Inside a robot's forearm, a long shaft carries each of two motors' torque forward to a gear pinion. Both ends are splined steel hubs, already designed. You design what joins them.

The hubs' shoulders face each other 654 mm apart and are Ø30. From each, a spigot of Ø16.03 reaches 20 mm inward; its steel is soft and low in carbon. Each hub is 40 mm long outside its shoulder.

The motor gives 30 N m at its peak, in both directions, and turns at up to 5,500 rpm. Motor and pinion may be 0.2 mm out of line, and that must not load their bearings noticeably. Another shaft crosses close by, so stay within Ø40. The arm's inside is dry. Two go in each robot: 3,000 a year.

Speed matters more here than strength. Over the 734 mm between the hubs' ends, a solid Ø22 bar on simple supports would whirl at about 4,900 rpm, inside the motor's range. A tube of Ø22 with a Ø15 bore is lighter for its stiffness and whirls at about 6,000. That is only 9 % above 5,500, so it should be run up on test.

A thicker tube would whirl later, but would also push harder on the bearings when out of line. This one answers 0.2 mm with about 16 N, even with both hubs held stiffly, so that only the 654 mm between them bend.

It is precision tube in S355, which welds well to the hubs. It is faced to 654 mm, and each end is bored to Ø16 for 22 mm. The spigots press in by 0.03 mm, which centres them before welding, and the spare 2 mm lets the shoulders seat. In the bored ends, 30 N m gives 20 MPa of shear. The outside stays bright, as the arm's inside is dry.

The part in CadQuery (millimetres):

```python
"""Shaft tube."""

import cadquery as cq

ARM_LENGTH = 1000
MOTOR_SHAFT_LENGTH = 36
ARM_BACK = -190
SPLINE_LENGTH = 30
PINION_TAIL = -476
HUB_LENGTH = 40
HUB_SPIGOT = 16
HUB_BACK, HUB_FRONT = ARM_BACK + MOTOR_SHAFT_LENGTH - SPLINE_LENGTH + 2, ARM_LENGTH + PINION_TAIL + SPLINE_LENGTH - 2
SHAFT_TUBE_LENGTH = HUB_FRONT - HUB_BACK - 2 * HUB_LENGTH

result = (
    cq.Workplane("XY")
    .circle(22 / 2)
    .circle(15 / 2)
    .extrude(SHAFT_TUBE_LENGTH)
    # seats for the hub spigots
    .faces(">Z")
    .workplane()
    .hole(HUB_SPIGOT, 22)
    .faces("<Z")
    .workplane()
    .hole(HUB_SPIGOT, 22)
    # end edges, outside and in the bore
    .faces("<Z or >Z")
    .edges()
    .chamfer(0.5)
)
```
